This piece closes the front of a servo motor, bolts it to a machine and carries the front bearing and shaft seal; 12,000 are needed a year. Measured from the mounting face and the shaft's axis, the machine takes an 80 j6 pilot up to 3 mm high and four M6 screws on a 100 mm circle at 45°, while the motor's housing starts 10 mm behind with a 78 mm bore and four M4 threads on a 94 mm circle, at 30° and every 90° on. A 47 × 14 mm bearing lies from 8 to 22 mm behind the face and is clamped from behind by a plate with four M3 screws on a 55 mm circle, a 47 × 7 mm seal goes in from the front, the winding begins at 27 mm, and the whole must carry 490 N of radial bearing load at about 100 °C and keep out water jets.

At 12,000 a year a die casting in A380 pays, with only the fits, holes and faces machined. The plate is 10 mm thick and 89.4 mm square. The M4 screws sit 40.7 mm from a centre line, so their 7.6 mm counterbores would leave 0.2 mm to the edge; R6.3 bulges raise that to about 2.4 mm. The counterbores are 6 mm deep, which keeps the heads below the mounting face.

A 3.5 mm shoulder parts the two 47 mm seats, so the bearing enters from behind and the seal from the front. The bearing's hub ends 0.2 mm short of its rear face, so the clamping plate meets the ring first; its screws then spring it by that 0.2 mm down to their bosses, which presses the ring home with about 3 kN. A 5.5 mm spigot, 0.03 mm under the housing's bore, centres the flange and carries a groove that squeezes a 1.5 mm O-ring by a fifth. Cored pockets between 2.5 mm ribs thin the back, leaving a 4.3 mm floor behind the pilot. The pockets end at a radius of 34.4 mm, as the 1 mm fillet at the spigot's root reaches in to 34.46 mm. It would overhang the outer edge of pockets that ended at 35 mm by 0.5 mm, an undercut that keeps the die's core from being drawn.

The model, in build123d:

```python
"""Front flange."""

import math
from build123d import *

BODY_W = 89  # over the housing's flats
ARM_W = 57.2  # width of a flat, between the corner notches
DRAFT = 1  # on the rims of the castings
CORE_DRAFT = 3
CAST_FILLET = 1
LEAD_IN = 0.5
THREAD_PITCHES = {3: 0.5, 4: 0.7, 5: 0.8}
FLANGE_W = 89.4
FLANGE_T = 10
FLANGE_R = 5
BOLT_CIRCLE = 100
BOLT_D = 7
BOLT_CHAMFER = 0.25
PILOT_D = 80
PILOT_H = 2.8
TIE_CIRCLE = 94  # the four housing screws
TIE_ANGLE = 30
TIE_HOLE_D = 4.5
TIE_BORE_D = 7.6
TIE_BORE_DEPTH = 6
BULGE_R = 6.3
BULGE_BLEND = 6
SEAL_D = 47
SEAL_DEPTH = 7.3
SPOT_D, SPOT_DEPTH = 52.5, 0.3  # round the seal, in the pilot's face
SHOULDER_T, SHOULDER_BORE = 3.5, 41  # parts the seal's seat, in front, from the bearing's, behind
FRONT_HUB_D = 54
RETAINER_CIRCLE, RETAINER_SCREWS, RETAINER_BOSS_D, RETAINER_TAP = 55, 4, 6.4, (7.5, 9)
RETAINER_NIP = 0.2  # the bearing stands so far out of its hub; the retainer, sprung by this, clamps it with 3 kN
POCKETS = 8  # between the ribs
POCKET_IN_R, POCKET_OUT_R = 29, 34.4  # the fillet at the spigot's root reaches in to 34.46; further out it would overhang the pockets
POCKET_DEPTH = 8.5
POCKET_R = 2.4
RIB_T = 2.5
RIM_POCKET_R, RIM_POCKET_DEPTH = 40, 7.5  # under the housing's four arms
RIM_LAND, TIE_BOSS_R = 1.7, 4.8
FRONT_BORE_D = 78  # the housing's bore, which takes the spigot
SPIGOT_PLAY = 0.03  # on the diameter; small, as the spigot centres the front bearing in the housing
SPIGOT_L, SPIGOT_WALL = 5.5, 3.3
CORD = 1.5
GROOVE_DEPTH = 0.8 * CORD  # from the bore: it squeezes the cord by a fifth
GROOVE_W = 2
GROOVE_AT = 2  # from the spigot's root
FRONT_BEARING = (20, 47, 14, 28.6)  # 6204
FRONT_SEAT_D = FRONT_BEARING[1] - 0.02  # N7
SEAL_Z = PILOT_H - SEAL_DEPTH
FRONT_CLIP_Z = SEAL_Z - SHOULDER_T
FRONT_BEARING_Z = FRONT_CLIP_Z - FRONT_BEARING[2]
FRONT_HUB_L = -FRONT_BEARING_Z - RETAINER_NIP  # from the mounting face


def polar(r, degrees):
    return r * math.cos(math.radians(degrees)), r * math.sin(math.radians(degrees))


def slope(degrees):
    return math.tan(math.radians(degrees))


BOLTS = [polar(BOLT_CIRCLE / 2, 45 + 90 * k) for k in range(4)]
TIES = [polar(TIE_CIRCLE / 2, TIE_ANGLE + 90 * k) for k in range(4)]
RETAINER_HOLES = [polar(RETAINER_CIRCLE / 2, 360 / RETAINER_SCREWS * k) for k in range(RETAINER_SCREWS)]


def half_section(points, rounds=(), radius=0):
    """A closed outline of (r, z) points in the XZ plane, to revolve; the corners in rounds get the radius."""
    with BuildSketch(Plane.XZ) as sketch:
        with BuildLine():
            Polyline(*points, close=True)
        make_face()
        if rounds:
            fillet([v for v in sketch.vertices() if any(math.dist((v.X, v.Y), p) < 1e-6 for p in rounds)], radius)
    return sketch.sketch


def tapped_hole(d, tap_depth, drill_depth):
    """A blind thread down from z = 0, with the drill's 140 degree point."""
    r = (d - THREAD_PITCHES[d]) / 2
    with BuildPart() as hole:
        revolve(half_section([(0, 0), (d / 2, 0), (d / 2, -tap_depth), (r, -tap_depth), (r, -drill_depth), (0, -drill_depth - r * slope(20))]), Axis.Z)
    return hole.part


def spigot_outline(bore, root, way):
    """The outside of a spigot with its O-ring groove, from the root to the tip."""
    r, groove = (bore - SPIGOT_PLAY) / 2, bore / 2 - GROOVE_DEPTH
    steps = [(r, 0), (r, GROOVE_AT), (groove, GROOVE_AT), (groove, GROOVE_AT + GROOVE_W), (r, GROOVE_AT + GROOVE_W), (r, SPIGOT_L - LEAD_IN), (r - LEAD_IN, SPIGOT_L)]
    return [(x, root + way * z) for x, z in steps]


def flange_outline():
    with BuildSketch() as sketch:
        RectangleRounded(FLANGE_W, FLANGE_W, FLANGE_R)
        with Locations(*TIES):
            Circle(BULGE_R)
        fillet([v for v in sketch.vertices() if any(abs(math.dist((v.X, v.Y), t) - BULGE_R) < 1e-4 for t in TIES) and abs(max(abs(v.X), abs(v.Y)) - FLANGE_W / 2) < 1e-4], BULGE_BLEND)
    return sketch.sketch


def flange_pocket():
    """One of the cored pockets in the flange's back, between two ribs."""
    with BuildPart() as pocket:
        with BuildSketch(Plane.XY.offset(-FLANGE_T)) as sketch:
            Circle(POCKET_OUT_R)
            Circle(POCKET_IN_R, mode=Mode.SUBTRACT)
            Polygon((0, 0), polar(FLANGE_W, 0), polar(FLANGE_W, 360 / POCKETS), align=None, mode=Mode.INTERSECT)
            with PolarLocations(0, POCKETS):
                Rectangle(FLANGE_W, RIB_T, mode=Mode.SUBTRACT)
            fillet(sketch.vertices(), POCKET_R)
        extrude(amount=POCKET_DEPTH, taper=CORE_DRAFT)
        fillet(pocket.faces().sort_by(Axis.Z)[-1].edges(), 1.5 * CAST_FILLET)
    return pocket.part


def rim_pocket():
    """One of the cored pockets in the flange's rim, which the housing covers."""
    with BuildPart() as pocket:
        with BuildSketch(Plane.XY.offset(-FLANGE_T)) as sketch:
            Rectangle(BODY_W / 2 - RIM_LAND, ARM_W - 2 * RIM_LAND, align=(Align.MIN, Align.CENTER))
            Circle(RIM_POCKET_R, mode=Mode.SUBTRACT)
            with Locations(TIES[0]):
                Circle(TIE_BOSS_R, mode=Mode.SUBTRACT)
            fillet(sketch.vertices(), CAST_FILLET)
        extrude(amount=RIM_POCKET_DEPTH, taper=CORE_DRAFT)
        fillet(pocket.faces().sort_by(Axis.Z)[-1].edges(), CAST_FILLET / 2)
    return pocket.part


def flange_trough():
    """The cored trough between spigot and hub, from the spigot's tip to the hub's."""
    lean, r = slope(CORE_DRAFT), FRONT_BORE_D / 2 - SPIGOT_WALL
    return [(r, -FLANGE_T - SPIGOT_L), (r - SPIGOT_L * lean, -FLANGE_T), (FRONT_HUB_D / 2 + (FRONT_HUB_L - FLANGE_T) * lean, -FLANGE_T), (FRONT_HUB_D / 2, -FRONT_HUB_L)]


def flange_bores():
    """From the front: spot face, the seal's seat, the shoulder, the bearing's seat."""
    seal, hole, seat, spot = SEAL_D / 2, SHOULDER_BORE / 2, FRONT_SEAT_D / 2, PILOT_H - SPOT_DEPTH
    return [(SPOT_D / 2, PILOT_H), (SPOT_D / 2 - SPOT_DEPTH, spot), (seal + 0.3, spot), (seal, spot - 0.8), (seal, SEAL_Z), (hole, SEAL_Z),
            (hole, FRONT_CLIP_Z), (seat, FRONT_CLIP_Z), (seat, 0.8 - FRONT_HUB_L), (seat + 0.3, -FRONT_HUB_L)]


def retainer_boss(stock=0):
    """Stands beside the hub, from the pockets' floor to the hub's end."""
    top, lean = POCKET_DEPTH - FLANGE_T + 0.5, slope(CORE_DRAFT)
    with BuildPart() as boss:
        with Locations((RETAINER_CIRCLE / 2, 0, top)):
            Cone(RETAINER_BOSS_D / 2 - stock * lean, RETAINER_BOSS_D / 2 + (FRONT_HUB_L + top) * lean, FRONT_HUB_L + top + stock, align=(Align.CENTER, Align.CENTER, Align.MAX))
    return boss.part


boss, m3 = retainer_boss(), tapped_hole(3, *RETAINER_TAP)
with BuildPart() as flange:
    extrude(flange_outline(), amount=-FLANGE_T, taper=DRAFT)
    with BuildSketch():
        Circle(PILOT_D / 2)
    extrude(amount=PILOT_H)
    chamfer(flange.faces().sort_by(Axis.Z)[-1].edges(), LEAD_IN)
    back = [(0, -FLANGE_T / 2), (FRONT_BORE_D / 2, -FLANGE_T / 2), *spigot_outline(FRONT_BORE_D, -FLANGE_T, -1), *flange_trough(), (0, -FRONT_HUB_L)]
    revolve(half_section(back, flange_trough()[1:3], CAST_FILLET), Axis.Z)  # spigot and bearing hub
    for pocket, count in ((flange_pocket(), POCKETS), (rim_pocket(), len(TIES))):
        with PolarLocations(0, count):
            add(pocket, mode=Mode.SUBTRACT)
    with PolarLocations(0, RETAINER_SCREWS):
        add(boss)
    revolve(half_section([(0, PILOT_H), *flange_bores(), (0, -FRONT_HUB_L)]), Axis.Z, mode=Mode.SUBTRACT)
    with Locations(*[Location((x, y, -FRONT_HUB_L), (180, 0, 0)) for x, y in RETAINER_HOLES]):
        add(m3, mode=Mode.SUBTRACT)
    with Locations(*BOLTS):
        CounterSinkHole(BOLT_D / 2, BOLT_D / 2 + BOLT_CHAMFER, FLANGE_T, 90)
    with Locations(*TIES):
        CounterBoreHole(TIE_HOLE_D / 2, TIE_BORE_D / 2, TIE_BORE_DEPTH, FLANGE_T)

result = flange.part
```
